A spray drone's tank hangs under its hub, so the filler has to lead out from beneath it. Origin at the centre of the tank's filling hole, on the outer face.

- The face is flat there, and its normal points aft, 35° above level.
- The tank is high-density polyethylene, 3 mm thick, with a 50 mm hole.
- The hub's underside is 129 mm above the origin and reaches 93 mm aft of it.
- The middle of the mouth must lie aft of the hub's edge, for jugs with a 38 mm neck.
- The cap has an M56 × 5.5 thread and seals on the rim by a flat gasket, 44 mm inside and 54 mm outside.
- The joint to the tank must be tight for good against disinfectant.
- 50 a year.

A permanent, tight joint to a polyethylene tank is best made by welding, which calls for the same plastic. The neck is turned from HDPE rod, as 50 a year don't pay for a mould, and its round foot lets it be spin-welded.

A 49.7 mm spigot centres it in the hole, and a 58 mm flange, 3 mm thick, lies on the wall around it.

At 120 mm long and 35°, the mouth's centre comes 98 mm aft, 5 mm past the hub's edge, and 60 mm below it. At 100 mm it would still be under the hub.

The 44 mm bore gives the jug's neck 3 mm all round. The shank is 48 mm outside, to save weight, and only the last 12 mm are full 56 mm for the thread. A 2 mm chamfer helps the cap to start.

CAD program (CadQuery, mm):

```python
"""Fill neck. z = 0 is the tank's outer face, and z runs out along its normal, which on the drone points aft, 35° above level."""

import cadquery as cq

TANK_WALL = 3
FILL_L = 120
FILL_HOLE, FILL_BORE, FILL_SHANK, FILL_FLANGE = 50, 44, 48, 58  # its bore takes the 38 mm neck of a gallon jug
FILL_THREAD = 56
FILL_THREAD_L = 12
NECK_FLANGE = 3

WELD_PLAY = 0.3


def neck_foot(hole, bore, flange):
    """The (r, z) outline of the spigot and the flange by which a neck is spin-welded into the tank."""
    spigot = (hole - WELD_PLAY) / 2
    return [(bore / 2, -TANK_WALL), (spigot, -TANK_WALL), (spigot, 0), (flange / 2, 0), (flange / 2, NECK_FLANGE)]


r, shank, start = FILL_THREAD / 2, FILL_SHANK / 2, FILL_L - FILL_THREAD_L
neck = (
    cq.Workplane("XZ")
    .polyline([*neck_foot(FILL_HOLE, FILL_BORE, FILL_FLANGE), (shank, NECK_FLANGE), (shank, start), (r, start),
               (r, FILL_L - 2), (r - 2, FILL_L), (FILL_BORE / 2, FILL_L)])
    .close()
    .revolve(360, (0, 0, 0), (0, 1, 0))
)

result = neck
```
